- Lower half of a small housing that holds a satellite antenna on a stalk above a drone's roof.
- Datum: centre of the level seam between base and cap; y aft, z up.
- Cap: 54 mm square outside with 13 mm corners, 51 mm inside. It must centre on the base and be bonded.
- Antenna: a 35 x 35 mm board, its underside 1 mm below the seam, with a thin coaxial lead from its underside.
- Stalk: 10 mm neck with a shoulder at (0, -3.8, -11.1), then a tenon of 8 mm diameter and 6 mm length. It leans 14 degrees aft and has a 4.5 mm bore for the lead.
- Load: about 5 N in a hard landing.
- Rain, sun and wind; 200 a year.

The head is level but its stalk leans 14 degrees, so a moulded base would need an angled core. At 200 a year, printing in PA12 makes the slanted socket for nothing. Paint closes the surface.

The shell is 1.5 mm thick and 8 mm deep, with a 5 mm rounded lower edge. A conical boss takes the tenon in an 8.3 mm bore, which leaves room for epoxy. The bore runs on into the housing, so the lead can be threaded straight down the stalk.

Two ribs, 26 mm apart, carry the antenna board 1 mm below the seam and pass either side of the boss. A lip, 1.2 mm thick, stands 2 mm above the seam. It has 0.2 mm of play per side in the cap, which it centres and backs for bonding.

The part in build123d (millimetres):

```python
"""Antenna base."""

from build123d import *

UP = (Align.CENTER, Align.CENTER, Align.MIN)
DOWN = (Align.CENTER, Align.CENTER, Align.MAX)
CUT = Mode.SUBTRACT
BOND = 0.3  # glue gap on a diameter
STALK_Y = 183
STALK_Z = 441
STALK_LEAN = 14
STALK_D, STALK_L = 10, 38
HEAD_W, HEAD_CORNER, HEAD_HALF_H, HEAD_EDGE, HEAD_Y, HEAD_Z = 54, 13, 8, 5, 196, 489
STALK_TENON = (8, 6)
HEAD_WALL = 1.5
PATCH_Z = -1


def head_shell(way):
    """Half of an antenna head, above (1) or below (-1) its seam."""
    with BuildPart() as shell:
        for inset, mode in ((0, Mode.ADD), (HEAD_WALL, CUT)):
            with BuildPart(mode=mode) as body:
                with BuildSketch():
                    RectangleRounded(HEAD_W - 2 * inset, HEAD_W - 2 * inset, HEAD_CORNER - inset)
                extrude(amount=way * (HEAD_HALF_H - inset))
                fillet(body.edges().group_by(Axis.Z)[-1 if way > 0 else 0], HEAD_EDGE - inset)
    return shell.part


socket = Pos(0, STALK_Y - HEAD_Y, STALK_Z - HEAD_Z) * Rot(-STALK_LEAN, 0, 0) * Pos(0, 0, STALK_L)
lip = HEAD_W - 2 * HEAD_WALL - 0.4
with BuildPart() as base:
    add(head_shell(-1))
    with Locations((0, 0, PATCH_Z)), GridLocations(26, 0, 2, 1):  # ribs under the patch
        Box(3, 30, HEAD_HALF_H + PATCH_Z - 1, align=DOWN)
    for z, size, height in ((-1.5, lip + 1.4, 1.5), (0, lip, 2)):  # lip that centres the cap
        with BuildSketch(Plane.XY.offset(z)):
            RectangleRounded(size, size, HEAD_CORNER - (HEAD_W - size) / 2)
            RectangleRounded(lip - 2.4, lip - 2.4, HEAD_CORNER - 3, mode=CUT)
        extrude(amount=height)
    with Locations(socket):
        Cone(STALK_D / 2 + 0.5, STALK_D / 2 + 3, STALK_TENON[1] + 1.5, align=UP)
        Cylinder((STALK_TENON[0] + BOND) / 2, STALK_TENON[1] + 2, align=UP, mode=CUT)

result = base.part
```
